Ten a year. This cover closes the service opening over a winch drum, in the side wall of a rope-borne robot, and must come off by hand outdoors. Datum: where the drum's axis meets the wall's outer face; x toward the robot's lower end, y away from the blade, z outward.

- The wall's normal leans from the drum's axis by 3° toward +y and 1.9° toward -x.
- The opening is 138 mm across, centred at (0, 9.5).
- At y = -69 the skin folds inward by 36°.
- Behind the wall, measured along the axis: the turning hub, 76 mm across, ends 20.7 deep; the drum's flange lies 25.7 deep and carries a rope clamp at radius 65 to 78, 7 mm high. The 3 mm rope comes out through the flange at radius 61.5 and runs to the clamp.
- An M5 thread waits behind the wall at (61, 52).
- Four button screw heads, 7.6 mm across and 2.2 high, stand on the wall at (±77, -54) and (±77, 62).

The hub's bolts should stay visible for inspection. Loads are rain and handling only.

The wall leans two ways against the drum's axis and folds at the bottom, so nothing here is square. Printing in PA12 powder makes that shape without a mould, which suits ten a year.

A disc of 178 mm, 5 thick, covers the opening, and its lower edge folds with the skin. From it a pot, 117 mm outside and 112 inside, runs in along the drum's axis. It passes 6.5 mm inside the rope clamp, but only 1.5 mm inside the rope that runs to it. Its 2.5 mm floor ends 24.2 deep, 1.5 short of the drum's flange. A hole of 80 mm leaves 2 mm round the turning hub and shows its bolts. The face is dished toward the pot by a cone that opens to about 144 mm. One 5.5 mm hole at (61, 52) takes a hand-turned screw, so a single screw frees the cup.

The lower two screw heads on the wall set the disc's size. A disc of 180 mm would clear them by only 0.25 mm, and a powder print may grow by 0.3 %, which is 0.27 mm on this radius. It could then jam between them. At 178 mm the disc clears them by 1.25 mm, and a grown one still by 0.98 mm.

CAD program (build123d, mm):

```python
"""Far cup."""

import math
from build123d import *

UP = (Align.CENTER, Align.CENTER, Align.MIN)
DOWN = (Align.CENTER, Align.CENTER, Align.MAX)
CUT = Mode.SUBTRACT
SIDES = (1, -1)
CLEAR = {2: 2.4, 3: 3.4, 4: 4.5, 5: 5.5, 6: 6.6, 8: 9}


def facing(at, out):
    """A place whose z points along out."""
    return Plane(at, z_dir=out).location


def holes(places, d, depth):
    with Locations(*places):
        Cylinder(d / 2, depth, align=DOWN, mode=CUT)


def disc(d, z0, z1, at=Location(), mode=Mode.ADD):
    with Locations(at * Pos(0, 0, z0)):
        Cylinder(d / 2, z1 - z0, align=UP, mode=mode)


def outline(points, radius=0, plane=Plane.XY):
    """A sketch through these corners, rounded by radius."""
    with BuildSketch() as sketch:
        Polygon(*(points if area(points) > 0 else points[::-1]), align=None)
        if radius:
            fillet(sketch.vertices(), radius)
    return plane * sketch.sketch


def area(points):
    return sum(a[0] * b[1] - a[1] * b[0] for a, b in zip(points, points[1:] + points[:1])) / 2


def both_sides(half):
    return half + [(-x, y) for x, y in reversed(half)]


LENGTH, NOSE_END, BREAK = 1215, 250, 500
NOSE_HALF, BREAK_HALF, TOP_HALF = 238, 298, 274
CREASE = 86
COVER_T, DRAFT, CHAMFER = 3.7, 3, 28
PLAN = both_sides([(NOSE_HALF, 0), (NOSE_HALF, NOSE_END), (BREAK_HALF, BREAK), (TOP_HALF, LENGTH)])
FLOOR = 46
DRUM_AT = (1086, 155)


def side_point(side, y, inset=0):
    """A point of the cabinet's outline, and the way out."""
    a, b = next((Vector(a), Vector(b)) for a, b in zip(PLAN, PLAN[1:]) if a[1] <= y <= b[1])
    along = (b - a).normalized()
    at = a + along * ((y - a.Y) / along.Y) - Vector(along.Y, -along.X) * inset
    return Vector(side * at.X, at.Y), Vector(side * along.Y, -along.X)


def on_wall(side, y, z):
    """A place on the hood's side wall: z out of it, y up from the blade."""
    at, out = side_point(side, y, (z - CREASE) * math.tan(math.radians(DRAFT)))
    normal = out + Vector(0, 0, math.tan(math.radians(DRAFT)))
    return Plane(at + Vector(0, 0, z), x_dir=Vector(0, 0, 1).cross(out), z_dir=normal).location


CUP_D, CUP_BORE, CUP_T, CUP_FLOOR = 178, 112, 5, 250.5  # the disc clears the wall's lower screw heads by 1.25
CUP_LATCH = {side: Pos(-61 * side, 52) for side in SIDES}


def make_near_cup():
    """Grey dish round the winch's hub; its rim folds over the crease."""
    wall, fold = on_wall(1, *DRUM_AT), math.radians(DRAFT) + math.atan2(CHAMFER, CREASE - FLOOR + COVER_T)
    crease = (CREASE - DRUM_AT[1]) / math.cos(math.radians(DRAFT))
    axis = wall.inverse() * facing((0, *DRUM_AT), (1, 0, 0))
    drop = (CUP_D / 2 + crease) * math.tan(fold)
    with BuildPart() as cup:
        extrude(outline([(CUP_D, 0), (crease - 0.6, 0), (-CUP_D / 2, 0.6 - drop), (-CUP_D / 2, CUP_T - drop), (crease - 1, CUP_T), (CUP_D, CUP_T)], plane=Plane.YZ),
                CUP_D, both=True)
        disc(CUP_D, -CUP_D, CUP_D, mode=Mode.INTERSECT)
        disc(CUP_BORE + 5, CUP_FLOOR, wall.position.X + CUP_T, axis)
        split(bisect_by=Plane.XY.offset(CUP_T), keep=Keep.BOTTOM)
        disc(CUP_BORE, CUP_FLOOR + 2.5, BREAK_HALF, axis, CUT)
        disc(HUB_BOSS + 4, CUP_FLOOR - 1, BREAK_HALF, axis, CUT)
        with Locations((0, 0, CUP_T + 0.5)):
            Cone(CUP_BORE / 2 - 3, CUP_D / 2 - 15, CUP_T, align=DOWN, mode=CUT)
        holes([Pos(0, 0, CUP_T) * CUP_LATCH[1]], CLEAR[5], CUP_T)
    return cup.part


HUB_BOSS = 76

with BuildPart() as cup:
    add(mirror(make_near_cup(), Plane.YZ, mode=Mode.PRIVATE))

result = cup.part
```
